The upper contact of an outdoor fuse cutout is bolted to a metal arm that is cemented into a ceramic body. This is that arm. Datum: the point where the socket's axis meets the arm's mid-plane; X forward, Z up.

- Socket: 28 mm bore, 46 mm deep, running back and down at 20°. The cement's top lies 16 mm from the datum. From 6 mm below it, a recess on each side reaches 18 mm from the axis.
- The cement must hold against pull and twist without sticking.
- From X 12 forward, a contact strip lies on the plane Z = +7.25, a steel bracket under Z = −7.25.
- An M10 bolt passes at X 28. An M6 screw at X 50 finds its thread here.
- A cover leaves 46 mm of width; keep behind X 65.
- Loads: 200 N down at X 167; separately 200 N backward, 48 mm up.
- Rain and salt; 100,000 a year.

A knee, a round shank and a flat pad in one piece, at 100,000 a year, suit a drop forging in S355, then drilled, galvanised and tapped. The die parts at the pad's mid-plane and, behind the knee, along the shank's sloping axis, and the pad has 7° of draft each way.

The shank is 20 mm thick, which leaves 4 mm of cement in the 28 mm bore. At the cement's top the worst load gives 200 × 182 / 785 = 46 MPa, so cement room sets this size, not strength.

A bead on each side stands 2.5 mm proud. It reaches 12.5 mm from the axis, so it still passes the bore's 14 mm radius, and the cement in the recesses then locks it.

The pad is 14.5 mm thick to fill the space between strip and bracket, which also gives the M6 screw a full thread. It is 24 mm wide at its mid-plane, where 6.5 mm of steel stays on each side of the 11 mm bolt hole. It ends at X 59.

The part in CadQuery (millimetres):

```python
"""Top insert."""

import math

import cadquery as cq

END_IN = 32
BEAD = (10, 7.5)
KEY_TOP = 13
SHANK_D, TILT, FORGE_DRAFT = 20, 20, 7
KNEE_X = 32
END_OUT = 16
PAD_W = 24
PAD_R = 4
TOP_PAD = 14.5
BOLT_X, BOLT_HOLE = 60, 11  # M10
TOP_PAD_L = 59
SCREW_X = 22
SCREW_D = 6
TOP_INSERT = (END_OUT, END_IN, (TOP_PAD_L, PAD_W, PAD_R), TOP_PAD / 2, TOP_PAD / 2)
FRAME_HOLES = [(BOLT_HOLE, BOLT_X - KNEE_X)]
TOP_TAPS = [(SCREW_D, BOLT_X + SCREW_X - KNEE_X)]


def outline(corners):
    """A closed wire through corners (x, y, radius)."""
    arcs = []
    for i, (x, y, r) in enumerate(corners):
        corner = cq.Vector(x, y)
        back = (cq.Vector(*corners[i - 1][:2]) - corner).normalized()
        ahead = (cq.Vector(*corners[(i + 1) % len(corners)][:2]) - corner).normalized()
        half = back.getAngle(ahead) / 2
        start = corner + back * (r / math.tan(half))
        middle = corner + (back + ahead).normalized() * (r / math.sin(half) - r)
        end = corner + ahead * (r / math.tan(half))
        arcs.append((start, middle, end))

    face = cq.Workplane("XY").moveTo(arcs[-1][2].x, arcs[-1][2].y)
    for start, middle, end in arcs:
        face = face.lineTo(start.x, start.y).threePointArc((middle.x, middle.y), (end.x, end.y))
    return face.close()


def capsule(d, z0, z1, y=0):
    """An upright rod with round ends, whose centres lie at z0 and z1."""
    r = d / 2
    m = r * math.sqrt(0.5)
    return (
        cq.Workplane("YZ")
        .moveTo(0, z0 - r)
        .threePointArc((m, z0 - m), (r, z0))
        .lineTo(r, z1)
        .threePointArc((m, z1 + m), (0, z1 + r))
        .close()
        .revolve(360, (0, 0), (0, 1))
        .translate((0, y, 0))
    )


def keyed(d, depth, out, key):
    """A shank or its cavity, along z; the cement's top is z = 0. A buried key on each side holds against pull and twist."""
    rod = capsule(d, -depth, out)
    for side in (-1, 1):
        rod = rod.union(capsule(key[0], 2 - depth, -KEY_TOP, side * key[1]))
    return rod


def half_pad(length, width, corner, height):
    return (
        outline([(-6, -6, 4), (8, -width / 2, 12), (length, -width / 2, corner), (length, width / 2, corner), (8, width / 2, 12), (-6, 6, 4)])
        .extrude(height, taper=FORGE_DRAFT)
        .faces(">Z")
        .edges()
        .fillet(1.5)
    )


def forged_insert(out, depth, pad, above, below):
    """The knee is the origin, and the pad runs along x."""
    shank = (
        keyed(SHANK_D, depth, out, BEAD)
        .rotate((0, 0, 0), (0, 1, 0), 90)
        .translate((-out, 0, 0))
        .rotate((0, 0, 0), (0, 1, 0), -TILT)
    )
    return (
        half_pad(*pad, above)
        .union(half_pad(*pad, below).rotate((0, 0, 0), (1, 0, 0), 180))
        .union(shank)
    )


sizes = TOP_INSERT
holes = FRAME_HOLES + TOP_TAPS

result = forged_insert(*sizes)
for d, x in holes:
    result = result.cut(cq.Workplane("XY").center(x, 0).circle(d / 2).extrude(TOP_PAD, both=True))
```
